- Covers the motor end, encoder and plugs on the right cheek of a robot's shoulder.
- Datum: shoulder axis; x outward from the robot's middle, z up.
- The cheek's face at x = 88 is a teardrop: 52 mm radius about the axis and 34 mm radius 61 mm below, joined by tangents. The cover should continue it.
- Round the lower end of that outline stands the turret's wall, 0.4 mm outside it and out to x = 100.
- A rim stands on the cheek, 3.8 mm inside that outline, up to x = 106.
- A steel strap has its outer face at x = 118.5, with M2.5 threads at y = ±5.5, z = 25 and −71. Screw heads on it reach x = 121.
- A tab on the front flank is held by two M2 screws through the cover, at x = 95.5 and 103.5, z = −40.
- No load but knocks and wiping; flux vapour.
- 150 a year, in the robot's paint colour.

The cover is a deep shell with posts inside, and 150 a year don't pay for a mould. I have it sintered from PA12 powder and painted. That process needs no draft, so the skirt can follow the rim closely.

Outside, it continues the cheek's teardrop from x = 88.5 to 126, with a 14 mm round at the outer edge that sheds knocks. The skirt is 3.5 mm thick and slips over the rim with 0.3 mm to spare, which locates the cover before any screw is in. The outer wall is 2.5 mm, so its inside lies at x = 123.5, clear of the strap's screw heads.

At the strap's threads, two solid posts of 19 × 8 mm run from the wall down to x = 118.5. The four screws then clamp plastic against steel. Only the posts may seat. Sintering holds only about ±0.3 mm, so a skirt that reached the cheek at x = 88 could land up to 0.3 mm before them, and the screws would bend the shell. The skirt therefore starts 0.5 mm off the cheek, which leaves at least 0.2 mm. Outside, the posts show as pads 1.5 mm high, each with a small boss between its screws.

Two 2.4 mm holes in the front flank pass the tab's screws.

The part in CadQuery (millimetres):

```python
"""Right shoulder cover."""

import math
import cadquery as cq

CLEAR = {2: 2.4, 2.5: 2.9, 3: 3.4, 4: 4.5, 5: 5.5, 6: 6.6}  # ISO 273 medium

CHEEK_OUT = 88
CHEEK_R, CHEEK_LOW_R, CHEEK_DROP = 52, 34, 61
COVER_OUT = 126
COVER_ROUND = 14
COVER_WALL = 2.5
COVER_SKIRT = 3.5
COVER_GAP = 0.5  # the skirt ends short of the cheek, so that only the posts seat
COVER_PADS, COVER_PAD_L, COVER_PAD_W, COVER_PAD_H = (25, -71), 19, 8, 1.5
COVER_SCREWS = [(s * 5.5, z) for z in COVER_PADS for s in (1, -1)]
STRAP_X = 116
STRAP_T = 2.5
TAB_X = 99.5
TAB_SCREWS = [(4, -40), (-4, -40)]


def side(x):
    return cq.Workplane("YZ", origin=(x, 0, 0))


def teardrop(x, length, inset=0.0):
    """Two circles and the tangents between them."""
    r1, r2 = CHEEK_R - inset, CHEEK_LOW_R - inset
    lean = (r1 - r2) / CHEEK_DROP
    across = math.sqrt(1 - lean ** 2)
    return (
        side(x)
        .moveTo(across * r2, -CHEEK_DROP - lean * r2)
        .lineTo(across * r1, -lean * r1)
        .threePointArc((0, r1), (-across * r1, -lean * r1))
        .lineTo(-across * r2, -CHEEK_DROP - lean * r2)
        .threePointArc((0, -CHEEK_DROP - r2), (across * r2, -CHEEK_DROP - lean * r2))
        .close()
        .extrude(length)
    )


cover = (
    teardrop(CHEEK_OUT + COVER_GAP, COVER_OUT - CHEEK_OUT - COVER_GAP)
    .faces(">X").edges().fillet(COVER_ROUND)
    .faces("<X").edges().fillet(0.8)
)
hollow = (
    teardrop(CHEEK_OUT, COVER_OUT - COVER_WALL - CHEEK_OUT, COVER_SKIRT)
    .faces(">X").edges().fillet(COVER_ROUND - COVER_SKIRT)
)
cover = cover.cut(hollow)

for z in COVER_PADS:
    pad = (
        side(STRAP_X + STRAP_T)
        .center(0, z)
        .rect(COVER_PAD_L, COVER_PAD_W)
        .extrude(COVER_OUT + COVER_PAD_H - STRAP_X - STRAP_T)
        .edges("|X").fillet(1)
    )
    key = (
        side(COVER_OUT)
        .center(0, z)
        .rect(5, COVER_PAD_W - 2)
        .extrude(COVER_PAD_H + 1)
        .edges("|X").fillet(1)
        .faces(">X").edges().fillet(0.5)
    )
    cover = cover.union(pad).union(key)

cover_holes = (
    side(COVER_OUT + COVER_PAD_H + 1)
    .pushPoints(COVER_SCREWS)
    .circle(CLEAR[2.5] / 2)
    .extrude(-12)
)
tab_holes = (
    cq.Workplane("XZ", origin=(TAB_X, -44, 0))
    .pushPoints(TAB_SCREWS)
    .circle(CLEAR[2] / 2)
    .extrude(-7)
)

result = cover.cut(cover_holes).cut(tab_holes)
```
